This is the middle of a free-running track wheel on a small robot. It joins two toothed discs to two ball bearings.
- Discs: each 2 mm thick, with a round hole of 13.2 mm. Spacers on a 22 mm circle, 4.5 mm across flats, hold them 13 mm apart, face to face.
- Bearings: 5 x 11 x 5 mm, each with a flange 12.5 mm in diameter and 1 mm thick at its outer end. The outer faces of the two flanges must lie 19 mm apart, and the outer rings must not creep.
- Load: 32 N across the axis, midway between the discs, and 9 N along it at a radius of 37 mm, at up to 120 rpm.
- The discs must run true to the bearings.
- Dusty, dry floors.
- Make 600 a year.

With loads this small, strength is no issue, so I choose aluminium 6061-T6 for its low weight and quick turning.

One bore runs right through and is reamed in a single pass, which puts both bearings on the same axis. At 10.99 mm it holds the 11 mm outer rings with a light press of 0.01 mm.

The hub is 17 mm long. Each bearing goes in until its flange stops on the faced end, and two 1 mm flanges bring the stack to the 19 mm asked for.

Outside, a 15 mm body fills the 13 mm between the discs and leaves room for the spacers. At each end a 13 mm spigot, 2 mm long, centres a disc with 0.2 mm of play. The wall under the spigots is 1 mm. Small chamfers lead in the bearings and discs.

The part in FreeCAD (millimetres):

```python
"""Idler hub."""

import FreeCAD as App
import Part
from FreeCAD import Vector

DISC_T = 2
SPACER_L = 13
EDGE = 0.3  # lead-in chamfers
BEARING_D = 11
SEAT_D = BEARING_D - 0.01  # a light press: each bearing goes into the hub up to its flange
IDLER_HUB_D = 15
IDLER_SPIGOT_D = 13
IDLER_HUB_L = SPACER_L + 2 * DISC_T


def idler_hub_profile():
    """Radius and z, from one end to the other."""
    s, r = IDLER_SPIGOT_D / 2, IDLER_HUB_D / 2
    half = [(s - EDGE, 0), (s, EDGE), (s, DISC_T), (r - EDGE, DISC_T), (r, DISC_T + EDGE)]
    return half + [(x, IDLER_HUB_L - z) for x, z in half[::-1]]


seat = SEAT_D / 2  # one reamed bore for both F685ZZ bearings
profile = [(seat + EDGE, 0), *idler_hub_profile(), (seat + EDGE, IDLER_HUB_L), (seat, IDLER_HUB_L - EDGE), (seat, EDGE)]
points = [Vector(x, 0, z) for x, z in profile]
face = Part.Face(Part.makePolygon(points + points[:1]))
hub = face.revolve(Vector(0, 0, 0), Vector(0, 0, 1), 360)

result = hub
Part.show(result)
```
